- One sheet of a motor's stator core. The finished stack is 47.5 mm high and carries twelve coils, one wound in place round each tooth, 62 turns of 0.55 mm covered wire.
- Inside it turns a ten-pole rotor, 32 mm across, at up to 6,000 rpm (500 Hz in the iron). It must not touch.
- Outside is an aluminium housing with a 63.00 mm bore, put on at 160 °C. It must still grip when the motor is hot; the stack's peak torque is 4.74 N m.
- An insulating piece at each end has three 1.75 mm pegs on a 29.2 mm radius, at 15°, 135° and 255° from a slot's middle. They need about 0.125 mm of float each way.
- 475,000 sheets a year.

At 475,000 a year a progressive die is the only sensible tool. M400-50A in 0.5 mm sheet, with an insulating coat, keeps eddy currents within each sheet.

The rim is 63.08 mm, 0.08 over the housing's cold bore. At 160 °C that bore opens 63 x 23e-6 x 140 = 0.20 mm, so the stack drops in. The 33 mm inner bore leaves 0.5 mm round the rotor.

Teeth are 4.6 mm wide with parallel sides, so the flux density stays even along them. The ring behind the slots is 3.5 mm at their middle, more than half a tooth, since each tooth's flux splits two ways there. The slot opening is 2.2 mm, four wires wide. Slot corners have 0.9 mm radii.

The three 2 mm peg holes lie behind teeth, where the flux parts and they obstruct it least.

The part in CadQuery (millimetres):

```python
"""Lamination."""

from math import cos, radians, sin
import cadquery as cq

SHEET_T = 0.5
STATOR_D, STATOR_BORE, TEETH = 63, 33, 12
SHRINK_FIT = 0.08  # half of it is left at full load
HALF_PITCH = 180 / TEETH
TOOTH_W, SLOT_OPEN, SLOT_NECK, SLOT_FOOT, SLOT_BACK, SLOT_R = 4.6, 2.2, 17.3, 18.2, 28, 0.9
PEG_R, PEG_HOLE, PEG_ANGLES = 29.2, 2, (15, 135, 255)


def polar(radius, angle):
    return radius * cos(radians(angle)), radius * sin(radians(angle))


def ring_of(radius, angles):
    return [polar(radius, angle) for angle in angles]


PEGS = ring_of(PEG_R, PEG_ANGLES)


def beside_tooth(along, across):
    """A point by the tooth below the slot on +x: so far along the tooth's middle, so far toward the slot."""
    c, s = cos(radians(HALF_PITCH)), sin(radians(HALF_PITCH))
    return along * c + across * s, across * c - along * s


SLOT_CORNER = (SLOT_BACK - TOOTH_W / 2 * sin(radians(HALF_PITCH))) / cos(radians(HALF_PITCH))  # along the tooth
SLOT_SIDE = [(SLOT_NECK, -SLOT_OPEN / 2), beside_tooth(SLOT_FOOT, TOOTH_W / 2), beside_tooth(SLOT_CORNER, TOOTH_W / 2)]  # tip, foot, back corner


def slot_cutter():
    """The slot on +x, with its opening to the bore."""
    (tip_x, tip_y), (foot_x, foot_y), _ = SLOT_SIDE
    apex = (tip_x - tip_y * (foot_x - tip_x) / (foot_y - tip_y), 0)
    opening = (
        cq.Workplane("XY")
        .box(3.6, SLOT_OPEN, SHEET_T, centered=(True, True, False))
        .translate((SLOT_NECK, 0, 0))
    )
    return (
        cq.Workplane("XY")
        .polyline([apex, *SLOT_SIDE[1:], *[(x, -y) for x, y in SLOT_SIDE[:0:-1]]])
        .close()
        .extrude(SHEET_T)
        .edges("|Z")
        .edges("not <X")
        .fillet(SLOT_R)
        .union(opening)
    )


def toothed_ring(outside, bore):
    ring = cq.Workplane("XY").circle(outside / 2).circle(bore / 2).extrude(SHEET_T)
    slot = slot_cutter()
    for i in range(TEETH):
        ring = ring.cut(slot.rotate((0, 0, 0), (0, 0, 1), i * 360 / TEETH))
    return ring


result = (
    toothed_ring(STATOR_D + SHRINK_FIT, STATOR_BORE)
    .faces(">Z")
    .workplane(origin=(0, 0, SHEET_T))
    .pushPoints(PEGS)
    .hole(PEG_HOLE)
)
```
